Each of the two tilt shafts in a camera turret ends in an M14 × 0.5 male thread, 2.3 mm long, in stainless steel. A nut on it clamps a hub with a 15 mm bore against the bearing's inner ring. One hub carries the motor's rotor, the other the angle sensor's disc. Flats on the shafts take the torque, so the nut only has to press, against a 25 N spring and the head's 8 N.

On the sensor's side a fixed guard surrounds the nut: 21.8 mm inside, with its roof 2.9 mm above the hub's face. The shaft's end there is open, and cables pass through it, so the bore must stay clear. The roof has only a 10.4 mm hole, so the guard is screwed on after the nut and comes off before it. On the motor's side the windings stand 2.4 mm from the nut's rim. The spanner can only reach the nut from its outer face. It has to come off again for service, and must not seize on the shaft. Dry room, with vibration. Two go into each turret, so 200 a year.

A fine stainless thread tends to seize in a stainless nut, so this one is brass C360, turned from bar.

The nut is 2.5 mm thick, which covers the shaft's thread and stays 0.4 mm under the guard's roof. That gives four to five turns of thread, plenty for about 33 N of working load. Medium thread lock keeps it in place under vibration and still lets it come off.

The outside is 21 mm across. This leaves 0.4 mm to the guard and a pressing face up to 2.7 mm wide between the hub's 15 mm bore and the nut's 0.3 mm chamfer.

There is no room beside the nut for a hexagon or a hook spanner. Two 1.6 mm holes through it, 17.8 mm apart, take a pin spanner from the outer face. They leave 0.8 mm to the rim and 1.1 mm to the thread.

The model, in build123d:

```python
"""Trunnion nut."""

import math
from build123d import *

TRUNNION_THREAD = (14, 0.5)
TILT_NUT_T = 2.5
TILT_NUT_R = 10.5
TILT_NUT_PINS = (1.6, 8.9)
DOWN = (Align.CENTER, Align.CENTER, Align.MAX)


def polar(radius, angles):
    return [(radius * math.cos(math.radians(a)), radius * math.sin(math.radians(a))) for a in angles]


def level(z, facing=1):
    """The plane at height z, with its normal up or down, and x."""
    return lambda points: [Plane((x, y, z), x_dir=(1, 0, 0), z_dir=(0, 0, facing)) for x, y in points]


def section(points, datum=0):
    """A half section to revolve about Z. A point is (radius, height), with a chamfer or, if negative, a round."""
    with BuildSketch(Plane.XZ) as half:
        Polygon(*[(r, z - datum) for r, z, *_ in points], align=None)
        for r, z, *edge in points:
            if edge:
                corner = half.vertices().sort_by_distance((r, z - datum, 0))[0]
                chamfer(corner, edge[0]) if edge[0] > 0 else fillet(corner, -edge[0])
    return half.sketch


def bore(d, depth):
    Cylinder(d / 2, depth, align=DOWN, mode=Mode.SUBTRACT)


thread = TRUNNION_THREAD[0]
radius = TILT_NUT_R
length = TILT_NUT_T
pins = TILT_NUT_PINS

with BuildPart() as nut:
    revolve(section([(thread / 2, 0), (radius, 0, 0.3), (radius, length), (thread / 2, length)]), Axis.Z)
    with Locations(*level(length)(polar(pins[1], (0, 180)))):
        bore(pins[0], length)

result = nut.part
```
